This pinion takes the drive from a small servo motor to the forearm roll gearing of a robot arm. All positions are measured along the shaft from the motor's mounting face.

- Motor shaft: 14 mm, shoulder at 5 mm, end at 28 mm, with a 5 mm square key.
- Mating wheel: module 1, 56 teeth, 20° pressure angle, from 18 to 29 mm; centre distance 45.5 mm.
- The housing bore round the pinion is 50 mm, up to 31 mm from the face.
- Peak torque 1.75 N m, both ways; up to 5,500 rpm.
- The pinion must not creep along the shaft. It is fitted before the motor goes in.
- Runs in grease, in a closed room.
- Quantity: 300 a year.

A centre distance of 45.5 mm at module 1 leaves 91 − 56 = 35 teeth. The tip diameter is 37 mm, well inside the 50 mm bore.

Strength is no issue: 1.75 N m on a 17.5 mm pitch radius is 100 N. Wear is, at 10 m/s on the pitch line with constant reversals. So I turn and hob the pinion from 16MnCr5, then case-harden and grind it. The teeth are thinned by 0.05 mm for running play.

The toothed part runs from 17 to 29 mm and covers the wheel's full width of 11 mm. Behind it a plain hub of 30 mm diameter sits against the shaft's shoulder. The bore is open at both ends, so the keyway can be broached straight through. An M5 set screw enters the hub opposite the key, at 11 mm, clear of the teeth, and stops the pinion creeping.

CAD program (FreeCAD, mm):

```python
"""Roll pinion."""

import FreeCAD as App
import Part
from FreeCAD import Vector
from math import acos, cos, pi, radians, sin, tan


def turned(points):
    """Revolves a half section (r, z) about the Z axis."""
    corners = [Vector(r, 0, z) for r, z in points]
    face = Part.Face(Part.makePolygon(corners + corners[:1]))
    return face.revolve(Vector(0, 0, 0), Vector(0, 0, 1), 360)


def flank(module, teeth, shift, thinning):
    """(radius, half angle of the tooth) at five heights of an involute flank of 20 degrees."""
    pitch, pressure = module * teeth / 2, radians(20)
    base, root, tip = pitch * cos(pressure), pitch + module * (shift - 1.25), pitch + module * (shift + 1)
    half = (module * (pi / 2 + 2 * shift * tan(pressure)) - thinning) / (2 * pitch) + tan(pressure) - pressure
    start = max(base, root + 0.25 * module)
    radii = [root, *(start + (tip - start) * t for t in (0, 0.25, 0.6, 1))]
    return [(r, half - tan(a) + a) for r in radii for a in [acos(min(base / r, 1))]]


def spline(points):
    curve = Part.BSplineCurve()
    curve.interpolate(points)
    return curve.toShape()


def gear(module, teeth, shift=0, z=0):
    """The face of a spur gear, with a tooth on +x."""
    side = flank(module, teeth, shift, BACKLASH * module)

    def at(k, hand):
        turn = 2 * pi * (k % teeth) / teeth
        return [Vector(r * cos(turn + hand * a), r * sin(turn + hand * a), z) for r, a in side]

    edges = []
    for k in range(teeth):
        rising, falling = at(k, -1), at(k, 1)
        edges += [spline(rising), Part.makeLine(rising[-1], falling[-1]),
                  spline(falling[::-1]), Part.makeLine(falling[0], at(k + 1, -1)[0])]
    return Part.Face(Part.Wire(edges))


BACKLASH = 0.05  # of the module, off each gear

SHAFT_D = 14
KEY = 5
SET_SCREW = 5
PINION_HUB = 30
ROLL_MODULE = 1
ROLL_TEETH = 35
SHOULDER_L = 5  # on every input shaft, from its mounting face
HUB = PINION_HUB / 2
EDGE = 0.5  # chamfers

z0, z1 = 17, 29  # the teeth
tip = ROLL_MODULE * (ROLL_TEETH / 2 + 1)
bore_r = SHAFT_D / 2

# From the axis to the floor of a hub's keyway, DIN 6885
keyway_reach = bore_r + KEY / 2 - 0.2

hub = turned([(0, SHOULDER_L), (HUB - EDGE, SHOULDER_L), (HUB, SHOULDER_L + EDGE), (HUB, z0), (0, z0)])

# The chamfer cones run on past the tips, and their seam lies in a gap between teeth
over = 1
blank = turned([(0, z0), (tip - EDGE, z0), (tip + over, z0 + EDGE + over),
                (tip + over, z1 - EDGE - over), (tip - EDGE, z1), (0, z1)])
blank = blank.rotated(Vector(0, 0, 0), Vector(0, 0, 1), 180 / ROLL_TEETH)
teeth = gear(ROLL_MODULE, ROLL_TEETH, 0, z0).extrude(Vector(0, 0, z1 - z0)).common(blank)

part = hub.fuse(teeth).removeSplitter()

bore = turned([(0, SHOULDER_L), (bore_r + EDGE, SHOULDER_L), (bore_r, SHOULDER_L + EDGE),
               (bore_r, z1 - EDGE), (bore_r + EDGE, z1), (0, z1)])
part = part.cut(bore)

# A through bore is broached right through
keyway = Part.makeBox(keyway_reach, KEY, z1 - SHOULDER_L, Vector(0, -KEY / 2, SHOULDER_L))
part = part.cut(keyway)

# Set screw, from outside the hub into the bore
screw_hole = Part.makeCylinder(SET_SCREW / 2, HUB - bore_r + 2, Vector(-HUB - 1, 0, 11), Vector(1, 0, 0))
part = part.cut(screw_hole)

result = part.removeSplitter()
Part.show(result)
```
